A Ø7.2 shielded cable leaves an encoder cover upward and must be sealed to IP55 and held there. Design the piece between cable and cover.

Datum: the pocket's floor is y = 0, up positive; the cover's back is z = 0, with the pocket in front of it.

- Pocket: 10.6 wide, 6.5 high, 12 deep, open at the back, corners R1.
- Cable axis: vertical, at z = -5.6, mid-width.
- Above the pocket a slot 8.4 wide runs up to the cover's top at y = 8.2. Below it, one 9.2 wide runs down to y = -2.5. Both have a round end about the cable axis and open to the back.
- A Ø2 hole at y = 4.6 leads from the pocket's front wall to the outside, through 2.5 of wall, and must be closed.
- A plate is screwed onto the cover's back and can press on this part with its flat face. Its tongue, 8.3 wide and 1.7 high, reaches 3.1 into the upper slot and is hollowed to R4.2 about the cable axis.
- 60,000 a year.

One rubber piece has to close the pocket, the lower slot, the round end of the upper one, the small hole and the cable's surface, so it is moulded in NBR.

The block fills the 10.6 × 6.5 mm pocket but is 12.5 mm long. It stands 0.5 mm proud until the plate presses it in, and that squeeze pushes the rubber against pocket and cable together. The bore is 6.7 mm on a 7.2 mm cable, so it grips even before the plate is fitted.

An 8.4 mm round neck fills the end of the upper slot and finishes 0.3 mm above the cover. Its wall is 0.85 mm. The plate's tongue fills the slot behind it. Below, a 9.2 mm foot reaches down 2.5 mm and runs back to the plate, filling the lower slot over its full length.

A 2 mm nub, 1.8 mm long, plugs the hole in the front wall and ends inside it.

The part in CadQuery (millimetres):

```python
"""Cable bush. z = 0 is the cover's back, which the bush stands proud of until the plate squeezes it; y = 0 is the pocket's floor."""

import cadquery as cq

COVER_AT, COVER_LEN = 56.5, 38.5
HOOD_TOP = 28.6
CABLE_AT = 89.4
NECK_OD, NECK_PROUD = 8.4, 0.3  # the bush round the cable
POCKET_AT, POCKET_W, POCKET_FLOOR, POCKET_ROOF = 83, 10.6, 20.4, 26.9
FLOOR_SLOT_W, FLOOR_SLOT_FOOT = 9.2, 17.9
NUB_D, NUB_Y, NUB_LEN = 2, 25, 1.8
BUSH_SQUEEZE, BUSH_BORE = 0.5, 6.7
CABLE_Z, POCKET_Z = CABLE_AT - COVER_AT, POCKET_AT - COVER_AT


def level(y):
    """A workplane across the cover at height y; its local y runs along z."""
    return cq.Workplane(cq.Plane(origin=(0, y, 0), xDir=(-1, 0, 0), normal=(0, 1, 0)))


cable, front = CABLE_Z - COVER_LEN, POCKET_Z - COVER_LEN
high = POCKET_ROOF - POCKET_FLOOR

body = (
    cq.Workplane("XY", origin=(0, high / 2, front))
    .rect(POCKET_W, high)
    .extrude(BUSH_SQUEEZE - front)
    .edges("|Z")
    .fillet(1)
)
neck = level(high).moveTo(0, cable).circle(NECK_OD / 2).extrude(HOOD_TOP + NECK_PROUD - POCKET_ROOF)

# the foot that fills the slot in the pocket's floor
foot_r = FLOOR_SLOT_W / 2
foot = (
    level(0)
    .moveTo(-foot_r, cable)
    .threePointArc((0, cable - foot_r), (foot_r, cable))
    .lineTo(foot_r, BUSH_SQUEEZE)
    .lineTo(-foot_r, BUSH_SQUEEZE)
    .close()
    .extrude(FLOOR_SLOT_FOOT - POCKET_FLOOR)
)

# the nub that plugs the hole in the pocket's front wall
nub = (
    cq.Workplane("XY", origin=(0, NUB_Y - POCKET_FLOOR, front))
    .circle(NUB_D / 2)
    .extrude(-NUB_LEN)
)

bore = level(0).moveTo(0, cable).circle(BUSH_BORE / 2).extrude(2 * high, both=True)

result = body.union(neck).union(foot).union(nub).cut(bore)
```
